A robot's upper body stands on two 25 mm square steel tubes, but two sprung gearmotors lie where these would reach the deck. This part carries the tubes over them. Take the deck's top at the robot's centre as the datum, y backward.

The tubes stand at x = ±45, y = 35. A 3 mm upright steel gusset is welded against each tube's outer wall, from x = 57.5 to 60.5. It will be cut to straddle this part and welded to it. The motors sweep up to 66 mm high and 47 mm to the front and rear. The deck has holes for M8 screws at (±44, ±84), and a battery tray starts at y = 106. The worst load is a shove of 88 N, 1,154 mm up, with about 170 N of weight on top. Mass counts. The yearly need is 200.

The shove makes 88 x 1.154 = 102 N m at the deck. A flat top alone would be poor at that. The front screws, 106.5 mm ahead of the tubes' faces, would bend it with 102 / 0.168 x 0.1065 = 65 N m. That is 187 MPa on a whole 130 x 4 mm section, only a fifth under the yield of S235, and over 600 MPa on the 34 mm that the window ahead of the tubes leaves. The gussets take the bending on edge, so the bridge can be a plain hat of 4 mm S235, laser-cut and bent, which welds well to the tubes.

Its underside is 68 mm above the deck, 2 mm over the motors' sweep. The legs stand 58 mm out on the inside, and the feet end at 100 mm, short of the battery. Each M8 takes 102 / 0.168 / 2 = 300 N in a shove from front or rear, and 102 / 0.088 / 2 = 580 N in one from the side, which is still little for it. The width of 130 mm leaves 4.5 mm outside each gusset for its weld.

Between the gussets the sheet carries little. Windows in top, legs and feet take off about 0.47 kg. They stay 12 mm from the bends and 7.5 mm from the tubes.

The part in FreeCAD (millimetres):

```python
"""Bridge. Spans the gearmotors. Its edges are the flanges of the two gussets; between them it carries little, and has windows.
z is measured from the floor: the deck's top, the brief's datum, lies at z = 78."""

import FreeCAD as App
import Part
from FreeCAD import Vector

CLEAR = {2: 2.4, 3: 3.4, 4: 4.5, 5: 5.5, 6: 6.6, 8: 9}
PLATE_Z = 70
PLATE_T = 8
DECK_Z = PLATE_Z + PLATE_T
FRAME_T = 4
BRIDGE_W, BRIDGE_LEG, BRIDGE_FOOT, BRIDGE_Z, FOOT_X, FOOT_Y = 130, 62, 100, 150, 44, 84
BRIDGE_WINDOW_W, BRIDGE_WINDOW_R, BEND_LAND, WELD_LAND = 96, 8, 12, 7.5  # the windows leave these lands beside the bends and round the tubes
TUBE = 25
TUBE_X = 45
TUBE_Y = 35


def rounded(points, radii):
    """A face with square corners, each rounded to its own radius; 0 leaves it sharp."""
    edges = []
    corners = []
    for i, (p, r) in enumerate(zip(points, radii)):
        if r == 0:
            corners.append((p, None, p))
            continue
        a = p + (points[i - 1] - p).normalize() * r
        b = p + (points[(i + 1) % len(points)] - p).normalize() * r
        centre = a + b - p
        corners.append((a, centre + (p - centre).normalize() * r, b))
    for i, (a, middle, b) in enumerate(corners):
        edges.append(Part.LineSegment(corners[i - 1][2], a).toShape())
        if middle is not None:
            edges.append(Part.Arc(a, middle, b).toShape())
    return Part.Face(Part.Wire(edges))


def holes(z, points, d, depth):
    """Holes from a height, downwards."""
    return [Part.makeCylinder(d / 2, depth, Vector(x, y, z - depth)) for x, y in points]


def grid(width, height):
    return [(x * width / 2, y * height / 2) for x in (-1, 1) for y in (-1, 1)]


FOOT_SCREWS = grid(2 * FOOT_X, 2 * FOOT_Y)

t = FRAME_T
# y, z and radius of the corners of one half; the inside radius of a bend is one thickness
half = [
    (BRIDGE_LEG, BRIDGE_Z, 2 * t),
    (BRIDGE_LEG, DECK_Z + t, t),
    (BRIDGE_FOOT, DECK_Z + t, 0),
    (BRIDGE_FOOT, DECK_Z, 0),
    (BRIDGE_LEG - t, DECK_Z, 2 * t),
    (BRIDGE_LEG - t, BRIDGE_Z - t, t),
]
rim, between = 2 * t + BEND_LAND, 2 * (TUBE_X - WELD_LAND) - TUBE

outline = half + [(-y, z, r) for y, z, r in half[::-1]]
section = rounded([Vector(-BRIDGE_W / 2, y, z) for y, z, r in outline], [r for y, z, r in outline])
bridge = section.extrude(Vector(BRIDGE_W, 0, 0))

cuts = holes(DECK_Z + t, FOOT_SCREWS, CLEAR[8], t)

# ahead of the tubes and between them
front, back = rim - BRIDGE_LEG, BRIDGE_LEG - rim
step = TUBE_Y - TUBE / 2 - WELD_LAND
w, b = BRIDGE_WINDOW_W / 2, between / 2
windows = [[(-w, front), (w, front), (w, step), (b, step), (b, back), (-b, back), (-b, step), (-w, step)]]
# and between the screws of each foot
reach = BRIDGE_FOOT - BRIDGE_LEG - t - BEND_LAND
for y in (-BRIDGE_FOOT, BRIDGE_FOOT):
    windows.append([(-b, y - reach), (b, y - reach), (b, y + reach), (-b, y + reach)])
for points in windows:
    window = rounded([Vector(x, y, DECK_Z) for x, y in points], [BRIDGE_WINDOW_R] * len(points))
    cuts.append(window.extrude(Vector(0, 0, BRIDGE_Z - DECK_Z)))

# through both legs
low, high = DECK_Z + rim, BRIDGE_Z - rim
window = rounded(
    [Vector(x, -BRIDGE_LEG, z) for x, z in [(-w, low), (w, low), (w, high), (-w, high)]],
    [BRIDGE_WINDOW_R] * 4,
)
cuts.append(window.extrude(Vector(0, 2 * BRIDGE_LEG, 0)))

for tool in cuts:
    bridge = bridge.cut(tool)

result = bridge.removeSplitter()
Part.show(result)
```
